Each track of our robot hangs its suspension between two plates, 64 mm apart. Design that plate; all positions should take the same one. Datum: x forward from the rear axle, z up from the floor.

- Sleeves at x 84, 220, 437 and 575, z 208, with spigots 7.8 mm across and 2.8 long. Between their shoulders and the track's side plate 3 mm is left, to be filled.
- Screw heads 9.5 mm across and 2.75 high at x 62, 198, 459 and 597, z 208.
- Swing-arm pins at (195.4, 175.5), (379.4, 168.7) and (561.4, 162.4).
- Damper pins at (99.0, 175.0), (283.5, 178.3) and (466.7, 180.2).

All pins end at the plate and are tapped M4. The side plate's lower edge falls from z 201 at x 20 to 183 at x 604; screw heads must pass below it. Stay within x 40 to 670 and under z 225. A damper pin brings 103 N per plate; turning on the spot adds 13 N per plate, sideways, at each swing pin. Dry indoor use; 40 a year.

The gap fixes the thickness at 3 mm, and everything else is an outline with holes. So I laser-cut it from 6061 and anodise it. With no countersinks it has no front or back, and one blank serves all four places.

A band up to z 218 joins the sleeves and screw heads. From it a tab reaches down to each of the six pins, which puts the pins' own screw heads below the side plate's edge. Each tab ends in an 8 mm radius round its hole and widens to 30 mm at the root. The sideways load decides there. At the front swing pin, 13 N acts 28 mm below the root, and 364 N mm on a section of 30 x 3 mm gives 8 MPa.

The sleeve holes are 8 mm, so the spigots locate the plate. The holes over the screw heads are 10 mm and only clear them. The pins are held through 4.5 mm holes by M4 screws.

CAD program (FreeCAD, mm):

```python
"""Hanger plate. X is the brief's x and Y is its z, from the same datum; the thickness lies along Z, half to each side of zero."""

import math
import FreeCAD as App
import Part
from FreeCAD import Vector

CLEAR = {2.5: 2.9, 3: 3.4, 4: 4.5, 5: 5.5, 6: 6.6}  # clearance holes, ISO 273 medium
PLATE_T = 3
PLATE_HEEL, PLATE_KNEE = (20, 201), (604, 183)  # ends of the lower edge
FRAME_X = (62, 198, 459, 597)  # screw heads on the side plate
HANGER_TOP = 218
HANGER_END = 12
HANGER_PILOT = 10
TAB_R, TAB_ROOT = 8, 15
SLEEVE_X = (84, 220, 437, 575)
SLEEVE_HOLE = 8
BOGIE_X = 135
BOGIE_PITCH = 175
BOGIE_Z = 86
SWING_LONG = 108
SWING_ANGLES = (56, 50, 45)
DAMPER_ANGLES = (112, 106, 101)
DAMPER_LONG = 96
CROSS_Z = 208


def polar(length, angle, start=(0, 0)):
    return start[0] + length * math.cos(math.radians(angle)), start[1] + length * math.sin(math.radians(angle))


def heading(a, b):
    return math.degrees(math.atan2(b[1] - a[1], b[0] - a[0]))


def touch(point, centre, radius, hand):
    """Where the tangent from point meets a circle; hand picks one of the two."""
    return polar(radius, heading(centre, point) + hand * math.degrees(math.acos(radius / math.dist(point, centre))), centre)


def plate_edge(x):
    """Height of the side plates' lower edge."""
    return PLATE_HEEL[1] + (x - PLATE_HEEL[0]) * (PLATE_KNEE[1] - PLATE_HEEL[1]) / (PLATE_KNEE[0] - PLATE_HEEL[0])


def low(point):
    """The point on the plate's underside."""
    return Vector(point[0], point[1], -PLATE_T / 2)


def drill(point, radius):
    return Part.makeCylinder(radius, PLATE_T + 2, Vector(point[0], point[1], -PLATE_T / 2 - 1))


BOGIES = [(BOGIE_X + k * BOGIE_PITCH, BOGIE_Z) for k in range(3)]
SWING_PIVOTS = [polar(SWING_LONG, angle, foot) for foot, angle in zip(BOGIES, SWING_ANGLES)]
DAMPER_PIVOTS = [polar(DAMPER_LONG, angle, foot) for foot, angle in zip(BOGIES, DAMPER_ANGLES)]
SLEEVES, CROSS_ENDS = [(x, CROSS_Z) for x in SLEEVE_X], [(x, CROSS_Z) for x in FRAME_X]

rear, front = FRAME_X[0] - HANGER_END, FRAME_X[-1] + HANGER_END
corners = [(rear, HANGER_TOP), (rear, plate_edge(rear)), (front, plate_edge(front) + 3), (front, HANGER_TOP)]  # behind the side plate
outline = Part.makePolygon([low(p) for p in corners + corners[:1]])
hanger = Part.Face(outline).extrude(Vector(0, 0, PLATE_T))
hanger = hanger.makeFillet(PLATE_T, [e for e in hanger.Edges if e.BoundBox.ZLength > PLATE_T / 2])

tabs = []
for pivot in SWING_PIVOTS + DAMPER_PIVOTS:
    left, right = [(pivot[0] + end * TAB_ROOT, plate_edge(pivot[0]) + 6) for end in (-1, 1)]
    left_touch, right_touch = low(touch(left, pivot, TAB_R, 1)), low(touch(right, pivot, TAB_R, -1))
    tab = Part.Wire([
        Part.LineSegment(low(left), left_touch).toShape(),
        Part.Arc(left_touch, low((pivot[0], pivot[1] - TAB_R)), right_touch).toShape(),
        Part.LineSegment(right_touch, low(right)).toShape(),
        Part.LineSegment(low(right), low(left)).toShape(),
    ])
    tabs.append(Part.Face(tab).extrude(Vector(0, 0, PLATE_T)))
hanger = hanger.multiFuse(tabs).removeSplitter()

holes = [drill(p, CLEAR[4] / 2) for p in SWING_PIVOTS + DAMPER_PIVOTS]
holes += [drill(p, HANGER_PILOT / 2) for p in CROSS_ENDS]
holes += [drill(p, SLEEVE_HOLE / 2) for p in SLEEVES]

result = hanger.cut(holes)
Part.show(result)
```
